- Holds a toy robot's head down on its neck post, presses on the rubber ring that gives the head its friction, and limits how far the head turns.
- Datum: neck axis and the flat top of the post, 13 mm across. The rear is +y.
- Post: two holes for 2.2 mm tapping screws at x = ±4.3; between them a slot for leads, 3.8 mm in x by 9.6 in y, which must stay open. Five leads pass it in a thin silicone sleeve, which lies flattened to 3.3 by 8 mm and ends 3.3 mm above the post.
- Ring: 13 mm bore, 1.5 mm cord, round the post just below its top.
- Head: its round wall has an inner radius of 11.2 mm. Two ribs stand in from it to radius 8.7 and reach 2 mm above the post. The flank of each that faces the rear lies 1.8 mm beyond a radius at 45 degrees from +y. The head must stop at 45 degrees each way.
- Twist: 0.45 N m against a stop.
- Quantity: 100,000 a year.

A flat 2 mm disc does the work, moulded in acetal, which is tough enough for a small lug. At 17.2 mm across it covers the ring, whose outside is 16 mm, and clears the ribs.

The lug points to the rear. It is 3.6 mm wide, so its flanks meet the ribs at 45 degrees, and it reaches to radius 10.6, short of the wall. The twist puts 450 / 9.65 = 47 N on it. At the lug's root, about 1.24 mm from that force, bending is about 13 MPa.

The slot repeats the one in the post, with 1.5 mm corner radii. Its rims stay sharp; the sleeve, which stands 1.3 mm out of the cap, keeps the leads from chafing on them. Two 2.4 mm holes pass the screws and leave 1.2 mm of material beside the slot. Every feature runs straight through, so the mould opens without side cores.

The model, in build123d:

```python
"""Neck cap."""

from build123d import *

CLEAR_D = 2.4
NECK_SCREW_X = 4.3
NECK_SLOT = (3.8, 9.6)
CAP_D = 17.2
CAP_T = 2
CAP_LUG_W = 3.6
CAP_LUG_R = 10.6
BOTH = (1, -1)

with BuildPart() as cap:
    with BuildSketch():
        Circle(CAP_D / 2)
        Rectangle(CAP_LUG_W, CAP_LUG_R, align=(Align.CENTER, Align.MIN))
        RectangleRounded(*NECK_SLOT, 1.5, mode=Mode.SUBTRACT)
    extrude(amount=CAP_T)
    with Locations(*((s * NECK_SCREW_X, 0, CAP_T) for s in BOTH)):
        Hole(CLEAR_D / 2)

result = cap.part
```
